- Carries a robot's wrist at the front of a long arm.
- Datum: the wrist pivot; x to the rear, y to the far side, z up.
- Wrist bearings, 125 mm across, lie from y = 136 to 180. Their cover screws on at y = 190 with six M8 on a 190 mm circle.
- The wrist swings on the near side of the bearings; its disc, 122 mm in radius, ends at y = 110.
- At x = 1,460 it joins a flange on a 192 mm circle: two 10 mm pins, one at each side, and twelve M12 screws at 13°, 39° and 65° above and below each pin.
- A rod 25 mm thick moves up and down inside; at the joint it needs a slot 40 mm wide and 208 mm high, centred on y = -3, z = 0.
- Cable clamps sit inside at x = 530, 585 and 1,290, on y = -95.
- A connector plate needs M8 threads at (140, -58) and (284, -62) in x and z, on y = 8, open to the near side.
- Load: 1.7 kN down at the pivot; 1.3 kN sideways, 295 mm below it.
- 300 a year.

The rod and cables need a hollow arm, and every kilogram out here loads the drives. A356, sand-cast round one long core, gives a closed tube with its bearing seat in one piece.

The tube is nearly round, 228 × 226 mm, with a 9 mm wall. At its rear end the two loads bend it with 3.1 kN m, about 10 MPa. The end thickens to 48 mm to hold threads 36 mm deep, around a 166 mm opening with the rod's slot.

At the front the near side is scooped away, so the wrist can swing and hands reach the connectors. Only the far cheek remains. It is 77 mm thick, from y = 113 to 190, because it alone carries the bearings. Six pockets between the cover screws thin its metal.

Two flat pads outside, about 164 × 95 mm, give the clamp screws a seat. The bearing seat is finish-bored and the end face finish-milled, since both aim the wrist.

CAD program (CadQuery, mm):

```python
"""Forearm."""

import math
import cadquery as cq

PITCH = {3: 0.5, 4: 0.7, 5: 0.8, 6: 1, 8: 1.25, 10: 1.5, 12: 1.75, 16: 2, 20: 2.5}
TAP_DRILL = {3: 2.5, 4: 3.3, 5: 4.2, 6: 5, 8: 6.8, 10: 8.5, 12: 10.2, 16: 14, 20: 17.5}


def polar(radius, angle):
    return radius * math.cos(math.radians(angle)), radius * math.sin(math.radians(angle))


def circle_of(count, d, start=0.0):
    return [polar(d / 2, start + 360 * k / count) for k in range(count)]


def near(y):
    """A workplane square to the arm's hinges that looks along -y."""
    return cq.Workplane("XZ", origin=(0, y, 0))


def far(y):
    """A workplane square to the arm's hinges that looks along +y."""
    return cq.Workplane(cq.Plane((0, y, 0), (1, 0, 0), (0, 1, 0)))


STOCK, DRAFT = 3, 1.5  # of all castings
LEAN = math.tan(math.radians(DRAFT))
BREAK = 0.4  # chamfer on the cut edges that a hand meets
TUBE_END = 1460  # the arm is parted here to fit the router that machines it
TUBE = [(0, -122, 122, -184, 118, (2, 4), 0), (150, -122, 122, -178, 118, (2, 3.5), 0), (300, -119, 119, -150, 117, (2, 2.6), 0), (450, -114, 114, -120, 113, (2, 2.1), 0), (580, -114, 114, -113, 113, (2, 2), 0),
        (TUBE_END + STOCK, -114, 114, -113, 113, (2, 2), 0)]
TUBE_ROOM = [(135, -108, 108, -146, 106, (2, 2.8), 0), (300, -108, 108, -130, 106, (2, 2.4), 0), (450, -105, 105, -108, 104, (2, 2.1), 0), (580, -105, 105, -104, 104, (2, 2), 0), (TUBE_END - 48, -105, 105, -104, 104, (2, 2), 0)]
NOSE_INSIDE, NOSE_FACE, NOSE_D = 113, 190, 260
SCOOP = [(-200, -200), (400, -200), (362, -100), (280, 20), (150, NOSE_INSIDE), (-200, NOSE_INSIDE)]
SCOOP_ROUNDS = [(362, -100, 200), (280, 20, 200), (150, NOSE_INSIDE, 60)]
PADS, PAD_SIZE, PAD_ROOT, PAD_FACE, PAD_SINK, TUBE_CLAMP_PAD = [(530, 0), (1290, 0)], (165, 96, 14), 90, 115, 9, 95
DUCT_CLAMPS = [(585, 0), PADS[1]]
TUBE_CLAMPS = [PADS[0], *DUCT_CLAMPS]
NECK_BORE, ROD_SLOT, ROD_SLOT_Y = 166, (40, 208), -3
NECK_SCREWS = [polar(96, middle + 26 * (k - 2.5)) for middle in (0, 180) for k in range(6)]
NECK_DOWELS = circle_of(2, 192)
NOSE_BOSSES, NOSE_PLATE_Y = [(140, -58), (284, -62)], 8
WRIST_BEARING, WRIST_BEARING_AT = (80, 125, 44), 136
NOSE_COVER_SCREWS = circle_of(6, 190, 30)
NOSE_POCKETS = circle_of(6, 190)


def section(x, y0, y1, z0, z1, n, mid):
    """The outline across X at x: y0 to y1 wide at height mid, z0 to z1 high. n, above and below: 2 an ellipse, 3 full, 6 nearly square. Both halves lean in from mid by the draft."""
    y, half, edges = (y0 + y1) / 2, (y1 - y0) / 2, []
    slope = math.tan(math.radians(DRAFT + 0.5))
    for high, power in zip((z1 - mid, z0 - mid), n):
        lean = min(slope * abs(high), 0.6 * half)
        turns = [k * math.pi / 400 for k in range(401)]
        rise = [abs(math.sin(t)) ** (2 / power) if 0 < k < 400 else 0 for k, t in enumerate(turns)]
        fine = [cq.Vector(x, y + (half - lean * r) * math.copysign(abs(math.cos(t)) ** (2 / power), math.cos(t)), mid + high * r) for t, r in zip(turns, rise)]
        run = [0]
        for a, b in zip(fine, fine[1:]):
            run.append(run[-1] + (b - a).Length)
        points = [fine[0]]
        for k in range(1, 12):
            s = run[-1] * k / 12
            i = sum(r <= s for r in run) - 1
            points.append(fine[i] + (fine[i + 1] - fine[i]) * ((s - run[i]) / (run[i + 1] - run[i])))
        points.append(fine[-1])
        ways = [cq.Vector(0, -lean, way * high).normalized() * (run[-1] / 12) for way in (1, -1)]
        edges.append(cq.Edge.makeSpline(points, tangents=ways, parameters=list(range(13)), scale=False))
    return cq.Wire.assembleEdges(edges)


def even(rows):
    """Rows at even steps, on curves that pass through the given ones and never overshoot them: a loft through uneven sections bulges."""
    flat = [(*r[:5], *r[5], r[6]) for r in rows]
    steps = [math.hypot(b[0] - a[0], max(abs(v - u) for u, v in zip(a[1:5], b[1:5]))) for a, b in zip(flat, flat[1:])]
    rates = [[(v - u) / h for u, v in zip(a, b)] for a, b, h in zip(flat, flat[1:], steps)]
    slopes = [rates[0], *([2 * p * q / (p + q) if p * q > 0 else 0 for p, q in zip(a, b)] for a, b in zip(rates, rates[1:])), rates[-1]]
    out, count = [], min(max(round(sum(steps) / 50), 12), 30)
    for i in range(count):
        s, k = i * sum(steps) / (count - 1), 0
        while k < len(steps) - 1 and s > steps[k]:
            s, k = s - steps[k], k + 1
        t, h = s / steps[k], steps[k]
        r = [(1 + 2 * t) * (1 - t) ** 2 * a + t * (1 - t) ** 2 * h * p + t * t * (3 - 2 * t) * b + t * t * (t - 1) * h * q for a, b, p, q in zip(flat[k], flat[k + 1], slopes[k], slopes[k + 1])]
        out.append((*r[:5], (r[5], r[6]), r[7]))
    return out


def body(rows):
    """A smooth solid along x through rows (x, y0, y1, z0, z1, n, mid), drawn on the XZ plane."""
    at = cq.Location(cq.Plane.named("XZ"))
    return cq.Workplane(obj=cq.Solid.makeLoft([section(*row).moved(at) for row in even(rows)]))


def placed(face, spots, shape):
    """Copies of a shape at spots on a workplane."""
    return face.pushPoints(spots).eachpoint(lambda loc: shape.moved(loc), True)


def turned(profile):
    """A round piece about Z from its (diameter, height) profile."""
    return cq.Workplane("XZ").polyline([(d / 2, z) for d, z in profile]).close().revolve(360, (0, 0, 0), (0, 1, 0)).val()


def boss(d, z0, z1, edge=3):
    """A cast boss, d across at its top z1."""
    cone = cq.Solid.makeCone(d / 2 + (z1 - z0) * LEAN, d / 2, z1 - z0, cq.Vector(0, 0, z0))
    return cq.Workplane(obj=cone).faces(">Z").edges().fillet(edge).val()


def pad(z0, grow0, z1, grow1):
    """A block with the pad's outline, grown by grow0 at z0 and by grow1 at z1."""
    width, height, radius = PAD_SIZE
    low, high = (
        cq.Sketch().rect(width + 2 * grow, height + 2 * grow).vertices().fillet(radius + grow).moved(cq.Location(cq.Vector(0, 0, z)))
        for z, grow in ((z0, grow0), (z1, grow1))
    )
    return cq.Workplane("XY").placeSketch(low, high).loft(ruled=True)


def drill(d, depth):
    return turned([(0, -depth - 0.3 * d), (d, -depth), (d, 0), (0, 0)])


def stepped(d, depth, core, deep):
    """A hole d across to its depth, with the core drilled deeper."""
    return turned([(0, -deep - 0.3 * core), (core, -deep), (core, -depth), (d, -depth), (d, 0), (0, 0)])


def tap(d, depth):
    return stepped(d, depth, TAP_DRILL[d], depth + 3 * PITCH[d])


def ream(d, depth):
    return stepped(d, depth, d - 0.5, depth + 2)


TUBE_FACE = cq.Workplane("YZ", origin=(TUBE_END, 0, 0))

# casting
scoop = cq.Workplane("XY", origin=(0, 0, -200)).polyline(SCOOP).close().extrude(400)
for x, y, radius in SCOOP_ROUNDS:
    scoop = scoop.edges(cq.selectors.NearestToPointSelector((x, y, 0))).fillet(radius)

# Room for the harness, and a slot in which the upper rod rises and falls.
neck_bore = cq.Workplane("YZ", origin=(TUBE_END - 52, 0, 0)).circle(NECK_BORE / 2).extrude(62)
rod_slot = cq.Workplane("YZ", origin=(TUBE_END - 52, ROD_SLOT_Y, 0)).rect(*ROD_SLOT).extrude(62).edges("|X").fillet(10)
neck_opening = neck_bore.union(rod_slot)

pad_height = PAD_FACE + STOCK - PAD_ROOT
forearm = (
    body(TUBE)
    .union(placed(near(-PAD_ROOT), PADS, pad(0, 0, pad_height, -pad_height * LEAN).val()))
    .cut(body(TUBE_ROOM))
    .union(placed(far(0), [(0, 0)], boss(NOSE_D - 4, NOSE_INSIDE - 10, NOSE_FACE + STOCK)))
    .cut(scoop)
    .cut(neck_opening)
    .cut(far(100).circle(106 / 2).extrude(100))
    .union(placed(far(0), TUBE_CLAMPS, boss(64, -110, -TUBE_CLAMP_PAD)))
    .cut(placed(far(-PAD_FACE), TUBE_CLAMPS, boss(17, -10, PAD_SINK, 1)))
    .cut(placed(near(NOSE_FACE), NOSE_POCKETS, boss(44, -10, 55, 10)))
)
nose_bosses = [placed(near(0), [at], boss(24, -reach, STOCK - NOSE_PLATE_Y, 1)) for at, reach in zip(NOSE_BOSSES, (150, 130))]
forearm = forearm.union(nose_bosses[0].add(nose_bosses[1]))

# machined faces and the wrist bearing's bore
bearing_d, bearing_depth = WRIST_BEARING[1], NOSE_FACE - WRIST_BEARING_AT
bearing_seat = turned([(0, 0), (bearing_d, 0), (bearing_d, bearing_depth - 1), (bearing_d + 3, bearing_depth + 0.5), (0, bearing_depth + 0.5)])
forearm = (
    forearm
    .cut(far(NOSE_FACE).circle((NOSE_D + 4) / 2).extrude(4))
    .cut(placed(far(WRIST_BEARING_AT), [(0, 0)], bearing_seat))
    .cut(near(-PAD_FACE).pushPoints(PADS).circle(190 / 2).extrude(4))
    .cut(near(NOSE_PLATE_Y).pushPoints(NOSE_BOSSES).circle(30 / 2).extrude(4))
    .cut(TUBE_FACE.circle(250 / 2).extrude(4))
)

# holes
forearm = (
    forearm
    .cut(placed(TUBE_FACE, NECK_SCREWS, tap(12, 36)))
    .cut(placed(TUBE_FACE, NECK_DOWELS, ream(10, 12)))
    .cut(placed(far(NOSE_FACE), NOSE_COVER_SCREWS, tap(8, 18)))
    .cut(placed(near(NOSE_PLATE_Y), NOSE_BOSSES, tap(8, 20)))
    .cut(placed(near(-PAD_FACE), TUBE_CLAMPS, drill(9, PAD_FACE - TUBE_CLAMP_PAD + 1)))
    .cut(placed(far(118), PADS, drill(9, 18)))  # for screws that hold it on the router
)

# edges that a hand meets, broken at 45 degrees
rim_d = NOSE_D - 4
nose_rim = turned([(rim_d + 2 * BREAK, -2 * BREAK), (rim_d + 6 * BREAK, -2 * BREAK), (rim_d + 6 * BREAK, BREAK), (rim_d - 4 * BREAK, BREAK)])
pad_edge = -(PAD_FACE - PAD_ROOT) * LEAN
pad_rim = pad(-2 * BREAK, pad_edge + 3 * BREAK, BREAK, pad_edge + 3 * BREAK).cut(pad(-2 * BREAK, pad_edge + BREAK, BREAK, pad_edge - 2 * BREAK))

result = forearm.cut(placed(far(NOSE_FACE), [(0, 0)], nose_rim)).cut(placed(near(-PAD_FACE), PADS, pad_rim.val()))
```
